- **Purpose:** tightens a lamp clamp by bare hand, pushing a sliding jaw along a threaded rod.
- **Rod:** 5/8-8 Acme, right hand, 15.875 mm over the crests and 12.15 at the root. The crests are rounded at 0.6 mm.
- **Thrust face (datum):** bears on a nylon washer, 25.4 mm outside, 16.3 inside and 3.2 thick. Behind the washer is the jaw, which reaches 67.5 mm from the axis on one side and nowhere stands higher than the washer's seat. The nut must turn past it without touching.
- **Axial room:** 20 mm.
- **Hand force:** 40 N each from thumb and fingers should give at least 3 Nm. A strong user applies 60 N each, and the thrust can then reach 2.1 kN.
- **Conditions:** rain, gloves, drops on to concrete.
- **Quantity:** 8,000 a year, in a clamp limited to 0.75 kg.

Torque fixes the span, 96 mm. At the tips, 40 N a side gives 2 × 40 × 0.045 = 3.6 Nm, but in mid-hollow only 2.3.

The curved wings and low mass suit a die casting in A380, and the volume pays for the die. The hub is then bored and threaded in one chucking and the nut powder coated with its thread plugged. It is 19 mm thick; between the countersinks 15 mm of full thread remains, 4.7 turns. The rod's rounded crests leave 1.1 mm of flank in contact, which at 2.1 kN bears only about 9 MPa.

A 22 mm collar, 2 mm high, meets the washer and holds the wings 5.2 mm above the jaw's boss. Pockets cored from the jaw side leave 2.6 mm walls, which saves metal and helps the casting cool evenly. They have 3° of draft and the outside has 1.5°.

Each thumb hollow has 17 grooves, 0.3 mm deep, for wet or gloved hands. They run along the die's pull, so they need no slides.

CAD program (FreeCAD, mm):

```python
"""Wing nut."""

import FreeCAD as App
import Part
from FreeCAD import Vector
from math import acos, atan2, cos, degrees, hypot, radians, sin, sqrt, tan

DRAFT = 1.5  # outside of the die-cast nut
CORE_DRAFT, FLOOR_R = 3, 0.8  # in the nut's pockets
PITCH, FLANK = 3.175, 14.5
ROOT_W = 1.1
CREST_RISE = 0.03
BORE_D, NUT_MAJOR_D = 12.8, 16.4
RIM_Z = 3.5
BACK_Z = 22
BOSS_H = BACK_Z - RIM_Z
WASHER_T = 3.2
NUT_T, NUT_SPAN, HUB_R, NUT_EDGE_R = 19, 96, 13, 1.2
COLLAR_D, COLLAR_H = 22, 2  # bears on the washer
NUT_PARTING = COLLAR_H + 1.5
TIP_W, TIP_T, TIP_R = 18.5, 5, 1.8
WING_BACK, BACK_ANGLE = 5, 11.5  # a wing's straight side: off the middle at the tip, and where it leaves the hub, from -Y
HOLLOW_R, HOLLOW_ANGLE = 28.5, 47  # thumb hollow, and where it leaves the hub
GRIP_COUNT, GRIP_FROM, GRIP_ARC, GRIP_R, GRIP_DEPTH = 17, 15, 42, 0.5, 0.3  # grooves in the hollow
WING_WALL, WING_POCKET_X, WING_POCKET_R, WING_POCKET_Z = 2.6, 41.5, 1.6, 14  # cored from the jaw side
MOUTH_D = 16.8  # countersinks
PIN_Z = RIM_Z + BOSS_H / 2
END_OUT = 1
GRIP_Z = BACK_Z + END_OUT  # the gripping plane
THREAD_START = GRIP_Z - PIN_Z - 4.25 * PITCH  # the middle of the rod's groove, on the rod's +x, from its jaw end
SQUEEZE = 0.3
NUT_Z = BACK_Z + WASHER_T - SQUEEZE
ROD_ANGLE, NUT_ANGLE = -90, 24
NUT_THREAD_START = (THREAD_START + PITCH * (180 + NUT_ANGLE - ROD_ANGLE) / 360 - GRIP_Z - NUT_Z) % PITCH - 2 * PITCH

ORIGIN, Y_AXIS, Z_AXIS = Vector(0, 0, 0), Vector(0, 1, 0), Vector(0, 0, 1)


def polar(r, angle, z=0):
    """The point at radius r and an angle in degrees."""
    return Vector(r * cos(radians(angle)), r * sin(radians(angle)), z)


def bearing(v):
    """The angle of a vector in the XY plane, in degrees."""
    return degrees(atan2(v.y, v.x))


def smooth_outline(arcs, z, inset=0):
    """A closed wire at height z, drawn in by inset.

    Each arc is (centre, radius, from, to); the arcs run counterclockwise where
    the outline is convex and clockwise where it is hollow, with tangent lines between.
    """
    points = []
    for centre, r, start, end in arcs:
        r += -inset if end > start else inset
        points.append([centre + polar(r, a, z) for a in (start, (start + end) / 2, end)])
    edges = []
    for arc, following in zip(points, points[1:] + points[:1]):
        edges.append(Part.Arc(*arc).toShape())
        if arc[2].distanceToPoint(following[0]) > 1e-6:
            edges.append(Part.LineSegment(arc[2], following[0]).toShape())
    return Part.Wire(edges)


def edges_at(shape, *heights):
    """The level edges of a shape at the given heights."""
    return [e for e in shape.Edges if any(abs(e.CenterOfMass.z - z) < 1e-4 for z in heights)]


def acme_groove(z, bottom_d, crest_d, turns):
    """An Acme groove, outside or inside, that starts on +x at height z."""
    out = 1 if crest_d > bottom_d else -1
    bottom, crest = bottom_d / 2, crest_d / 2 + out * CREST_RISE
    mouth = ROOT_W / 2 + abs(crest - bottom) * tan(radians(FLANK))
    side = [(bottom, ROOT_W / 2), (crest, mouth)]
    path = Part.Wire(Part.makeLongHelix(PITCH, turns * PITCH, bottom, 0).Edges)
    section = [Vector(r, 0, w) for r, w in side] + [Vector(r, 0, -w) for r, w in reversed(side)]
    profile = Part.makePolygon(section + section[:1])
    return path.makePipeShell([profile], True, True).translated(Vector(0, 0, z))


def nut_casting():
    """The wing nut before its bore and thread."""
    tip = NUT_SPAN / 2
    hollow = polar(HUB_R + HOLLOW_R, HOLLOW_ANGLE)
    root = Vector(HUB_R * sin(radians(BACK_ANGLE)), -HUB_R * cos(radians(BACK_ANGLE)), 0)

    # the straight side runs off the hub smoothly
    neck = tip - TIP_T
    back = degrees(atan2(-WING_BACK, neck) - acos(HUB_R / hypot(neck, WING_BACK)))
    x = neck - TIP_R
    back_corner = Vector(x, (HUB_R + TIP_R - x * cos(radians(back))) / sin(radians(back)), 0)
    hollow_corner = Vector(x, hollow.y - sqrt((HOLLOW_R - TIP_R) ** 2 - (x - hollow.x) ** 2), 0)
    hollow_end = bearing(hollow_corner - hollow)
    tip_y = TIP_W / 2 - TIP_R
    wing = [
        (ORIGIN, HUB_R, HOLLOW_ANGLE - 180, back),
        (back_corner, TIP_R, back + 180, 0),
        (Vector(neck + TIP_R, -tip_y, 0), TIP_R, 180, 270),
        (Vector(tip - TIP_R, -tip_y, 0), TIP_R, 270, 360),
        (Vector(tip - TIP_R, tip_y, 0), TIP_R, 0, 90),
        (Vector(neck + TIP_R, tip_y, 0), TIP_R, 90, 180),
        (hollow_corner, TIP_R, 0, hollow_end),
        (hollow, HOLLOW_R, hollow_end, HOLLOW_ANGLE - 180),
    ]
    outline = wing + [(centre * -1, r, start + 180, end + 180) for centre, r, start, end in wing]

    # cutouts of one wing
    inner_root = root + Vector(0, WING_WALL, 0)
    below = bearing(Vector(WING_POCKET_X, WING_WALL - WING_BACK, 0) - inner_root) - 90
    line_off = inner_root.dot(polar(1, below)) - WING_POCKET_R
    collar_r, wall_r = COLLAR_D / 2 + 0.3, HOLLOW_R + WING_WALL
    to_collar, to_wall = collar_r + WING_POCKET_R, wall_r + WING_POCKET_R
    x = WING_POCKET_X - WING_POCKET_R
    hub_back = polar(line_off, below) + polar(sqrt(to_collar ** 2 - line_off ** 2), below + 90)
    tip_back = Vector(x, (line_off - x * cos(radians(below))) / sin(radians(below)), 0)
    tip_front = Vector(x, hollow.y - sqrt(to_wall ** 2 - (x - hollow.x) ** 2), 0)
    reach = HUB_R + HOLLOW_R
    hub_front = polar(
        to_collar,
        HOLLOW_ANGLE - degrees(acos((to_collar ** 2 + reach ** 2 - to_wall ** 2) / (2 * to_collar * reach))),
    )
    wall_from, wall_to = bearing(tip_front - hollow), bearing(hub_front - hollow)
    plan = [
        (hub_back, WING_POCKET_R, bearing(hub_back) + 180, below + 360),
        (tip_back, WING_POCKET_R, below, 0),
        (tip_front, WING_POCKET_R, 0, wall_from + 180),
        (hollow, wall_r, wall_from, wall_to),
        (hub_front, WING_POCKET_R, wall_to + 180, bearing(hub_front) + 180),
        (ORIGIN, collar_r, bearing(hub_front), bearing(hub_back)),
    ]
    pocket_inset = (WING_POCKET_Z - COLLAR_H) * tan(radians(CORE_DRAFT))
    pocket = Part.makeLoft(
        [smooth_outline(plan, COLLAR_H), smooth_outline(plan, WING_POCKET_Z, pocket_inset)], True, True
    )
    pocket = pocket.makeFillet(FLOOR_R, edges_at(pocket, WING_POCKET_Z))
    groove = Part.makeCylinder(GRIP_R, NUT_T).rotated(ORIGIN, Y_AXIS, DRAFT)
    groove = groove.translated(Vector(HOLLOW_R - GRIP_R + GRIP_DEPTH, 0, 0))
    cutouts = [pocket]
    for i in range(GRIP_COUNT):
        angle = 180 + HOLLOW_ANGLE + GRIP_FROM + i * GRIP_ARC / (GRIP_COUNT - 1)
        grip = groove.rotated(ORIGIN, Z_AXIS, angle)
        cutouts.append(grip.translated(hollow + Vector(0, 0, NUT_PARTING + 0.5)))

    # straight skirt up to the parting line, drafted above it
    body = Part.makeLoft(
        [
            smooth_outline(outline, COLLAR_H),
            smooth_outline(outline, NUT_PARTING),
            smooth_outline(outline, NUT_T, (NUT_T - NUT_PARTING) * tan(radians(DRAFT))),
        ],
        True,
        True,
    )
    body = body.makeFillet(NUT_EDGE_R, edges_at(body, COLLAR_H, NUT_T))
    collar = Part.makeCylinder(COLLAR_D / 2, COLLAR_H)
    return body.fuse(collar).cut(cutouts + [c.rotated(ORIGIN, Z_AXIS, 180) for c in cutouts])


nut = nut_casting()
mouth_r = MOUTH_D / 2
drills = [
    Part.makeCylinder(BORE_D / 2, NUT_T),
    Part.makeCone(0, mouth_r, mouth_r, Vector(0, 0, NUT_T - mouth_r)),
    Part.makeCone(mouth_r, 0, mouth_r),
]
for drill in drills:
    nut = nut.cut(drill.rotated(ORIGIN, Z_AXIS, 180))  # seams away from the thread's start
thread = acme_groove(NUT_THREAD_START, NUT_MAJOR_D, BORE_D, int(NUT_T / PITCH) + 4)
nut = nut.cut(thread)

result = nut
Part.show(result)
```
